Job: take the motor pinion's drive to the hollow input shaft of a 35:1 reducer that turns a robot on its base.

Levels count upward from the shaft's end face.
- Shaft: 90 mm outside, 64 mm bore, with six M5 threads 13 mm deep on a 77 mm circle.
- A fixed tube, 60 mm outside, stands in the centre and passes right through.
- Pinion: module 1.5, 33 teeth, 20° pressure angle, 99 mm from the axis, teeth from -3 to +15 mm.
- Room: 162 mm across, from -8 to +16 mm.
- Peak torque at this gear is 42 N m, at up to 1,020 rpm, reversing all day in grease.
- Play here shows at a tool 1.4 m from the axis, divided by 35.
- 400 are needed a year.

A 99 mm centre distance and 33 teeth leave 99 teeth for this gear, which makes 3:1. Its tip circle is 151.5 mm, inside the 162 mm room.

Peak force at the teeth is 42 / 0.0743 = 566 N. Over a 16 mm face that bends them with only about 50 MPa, so wear decides the material: 16MnCr5, hobbed and case hardened. The pinion's teeth overlap the face by 1 mm at each end.

Underneath, a 90 mm recess 2 mm deep fits over the shaft's end and centres the gear. It is ground after hardening, so that the teeth run true. Six M5 screws go through a 6 mm web, and their heads sink into a 92 mm recess above. The 64 mm bore leaves 2 mm round the fixed tube.

Each gear's teeth are cut 0.06 mm thin. The resulting 0.12 mm of play is 0.12 / 74.3 / 35 = 0.046 mrad at the arm, or 0.06 mm at 1.4 m.

The part in CadQuery (millimetres):

```python
"""J1 centre gear. The shaft's end face, level 0 in the brief, lies at z = 156."""

import math
import cadquery as cq

CLEARANCE = {5: 5.5}

J1_MODULE = 1.5
J1_GEAR_TEETH = 99
PRESSURE_ANGLE = 20
BACKLASH = 0.06
J1_GEAR_START, J1_GEAR_END = 154, 170
J1_INPUT_D, J1_INPUT_BORE, J1_INPUT_TOP, J1_WEB_TOP = 90, 64, 156, 162
J1_RECESS_D = 92
J1_SCREW_CIRCLE_D, J1_SCREW_COUNT = 77, 6
CHAMFER = 0.5


def polar(radius, angle):
    return radius * math.cos(math.radians(angle)), radius * math.sin(math.radians(angle))


def half_tooth(module, teeth, radius, backlash):
    """Half the angle that an involute tooth takes at a radius."""
    pressure = math.radians(PRESSURE_ANGLE)
    here = math.acos(module * teeth / 2 * math.cos(pressure) / radius)
    thick = module * math.pi / 2 - backlash
    return math.degrees(thick / (module * teeth) + math.tan(pressure) - pressure - math.tan(here) + here)


tip_r = J1_MODULE * (J1_GEAR_TEETH + 2) / 2
input_r, bore_r, recess_r = J1_INPUT_D / 2, J1_INPUT_BORE / 2, J1_RECESS_D / 2

# Blank, drawn as a half section: x is the radius, y the level
blank = (
    cq.Workplane("XZ")
    .polyline([
        (bore_r, J1_INPUT_TOP),
        (input_r, J1_INPUT_TOP),
        (input_r, J1_GEAR_START + CHAMFER),
        (input_r + CHAMFER, J1_GEAR_START),
        (tip_r - CHAMFER, J1_GEAR_START),
        (tip_r, J1_GEAR_START + CHAMFER),
        (tip_r, J1_GEAR_END - CHAMFER),
        (tip_r - CHAMFER, J1_GEAR_END),
        (recess_r, J1_GEAR_END),
        (recess_r, J1_WEB_TOP),
        (bore_r, J1_WEB_TOP),
    ])
    .close()
    .revolve(360, (0, 0, 0), (0, 1, 0))
)

# Cuts the gaps; a tooth stands on +x.
root, tip = tip_r - 2.25 * J1_MODULE, tip_r + 0.1
flank = [(r, half_tooth(J1_MODULE, J1_GEAR_TEETH, r, BACKLASH)) for r in (root, (root + tip) / 2, tip)]
right = [polar(r, a) for r, a in flank]
left = [polar(r, 360 / J1_GEAR_TEETH - a) for r, a in flank]

gap = (
    cq.Workplane("XY", origin=(0, 0, J1_GEAR_START))
    .moveTo(*right[0])
    .threePointArc(right[1], right[2])
    .lineTo(right[2][0] * 1.02, right[2][1] * 1.02)
    .lineTo(left[2][0] * 1.02, left[2][1] * 1.02)
    .lineTo(*left[2])
    .threePointArc(left[1], left[0])
    .close()
    .extrude(J1_GEAR_END - J1_GEAR_START)
    .val()
)
gaps = (
    cq.Workplane("XY")
    .polarArray(0, 0, 360, J1_GEAR_TEETH)
    .eachpoint(lambda loc: gap.moved(loc), useLocalCoordinates=True)
)
gear = blank.cut(gaps)

# screw holes
screw_holes = (
    cq.Workplane("XY", origin=(0, 0, J1_INPUT_TOP - 0.5))
    .polarArray(J1_SCREW_CIRCLE_D / 2, 0, 360, J1_SCREW_COUNT)
    .circle(CLEARANCE[5] / 2)
    .extrude(J1_WEB_TOP - J1_INPUT_TOP + 1.5)
)

result = gear.cut(screw_holes)
```
